Inside a drone's battery pack, six cells stand over a circuit board. Between the board and the insulating sheet under the cells there is a gap of 1.9 mm. Please fill it with something that carries the cells softly and takes up differences in their length.

Datum: the middle of the pack, x across and y along.

- The case is 44.3 x 66.8 mm inside, with corners of about 11 mm radius. A key 6.5 mm wide stands in from the +y end, to y = 29.4.
- Two copper tabs, 6 mm wide along y, pass at (-2.4, -22.5) and (2.4, 22.5).
- Thin leads pass at (0, ±11.25), within 3 mm.
- Solder joints stand up from the board over 8 x 28 mm, centred on (-6, 0).

The cells weigh 0.41 kg together and see 3 g. 800 a year.

Cells differ a little in length, so the gap needs a spring and not a shim. I use soft foam sheet, 3 mm thick, which is squeezed by 37% in the 1.9 mm gap. The cells' 12 N at 3 g spread over some 2,170 mm², or 5.5 kPa. The foam has to push back with at least that at this squeeze, or the cells sink further. It also lies between a live board and lithium cells, and common soft foam burns readily. So the sheet to order is a soft silicone foam rated UL 94 V-0, with its pressure at 37% squeeze read from the maker's curve.

A steel-rule die blanks the whole outline in one stroke, and costs little for 800 pieces.

The pad is 40.8 x 63.3 mm. That leaves 1.7 mm to the case's walls, so the foam can spread when squeezed. A notch 7.2 mm wide clears the key, and together with the tabs' slots it lets the pad in one way only.

Slots of 9 x 3 mm pass the two tabs with room to spare, and 6 mm holes pass the leads. An opening of 8 x 28 mm lies over the solder joints, so that their points don't press through the foam toward the cells.

CAD program (CadQuery, mm):

```python
"""Pack pad."""

import cadquery as cq

CELL_D = 21.3
CELL_PITCH = 22.5
CASE_WALL = 1.5
CASE_W = CELL_PITCH + CELL_D + 2 * CASE_WALL + 0.4
CASE_L = CASE_W + CELL_PITCH
GROOVE_W, GROOVE_DEPTH = 3.6, 4  # the key that lets a pack in one way round only
PAD_T = 3
STRIP_T = 0.3
TAB_W = 6
TAB_REACH = 9
PACK_PLUG_X = -6
PACK_PLUG = (8, 28)


def rounded(width, length, radius, thickness, at=(0, 0)):
    """A plate with rounded corners, standing on z = 0."""
    return (
        cq.Workplane("XY")
        .center(*at)
        .rect(width, length)
        .extrude(thickness)
        .edges("|Z")
        .fillet(radius)
    )


def groove_section(grow, thickness):
    """The key's groove in the +y end of the pack's outline."""
    half, floor, mouth = GROOVE_W / 2 - grow, CASE_L / 2 - GROOVE_DEPTH + grow, CASE_L / 2 + 1.2
    return (
        cq.Workplane("XY")
        .polyline([(-half, mouth), (-half, floor), (half, floor), (half, mouth)])
        .close()
        .extrude(thickness)
        .edges("|Z and <Y")
        .fillet(half - 0.3)
    )


TAB_X = -CELL_PITCH / 2 + TAB_REACH - STRIP_T / 2
TAB_SLOTS = [(TAB_X, -CELL_PITCH), (-TAB_X, CELL_PITCH)]
BALANCE_WAYS = [(0, CELL_PITCH / 2), (0, -CELL_PITCH / 2)]
thickness = PAD_T

tab_slots = cq.Workplane("XY").pushPoints(TAB_SLOTS).slot2D(TAB_W + 3, 3, 90).extrude(thickness)
balance_ways = cq.Workplane("XY").pushPoints(BALANCE_WAYS).circle(3).extrude(thickness)
plug = rounded(*PACK_PLUG, 1, thickness, (PACK_PLUG_X, 0))

result = (
    rounded(CASE_W - 2 * 3.2, CASE_L - 2 * 3.2, (CASE_W - CELL_PITCH) / 2 - 3.2, thickness)
    .cut(groove_section(-CASE_WALL - 0.3, thickness))
    .cut(tab_slots)
    .cut(balance_ways)
    .cut(plug)
)
```
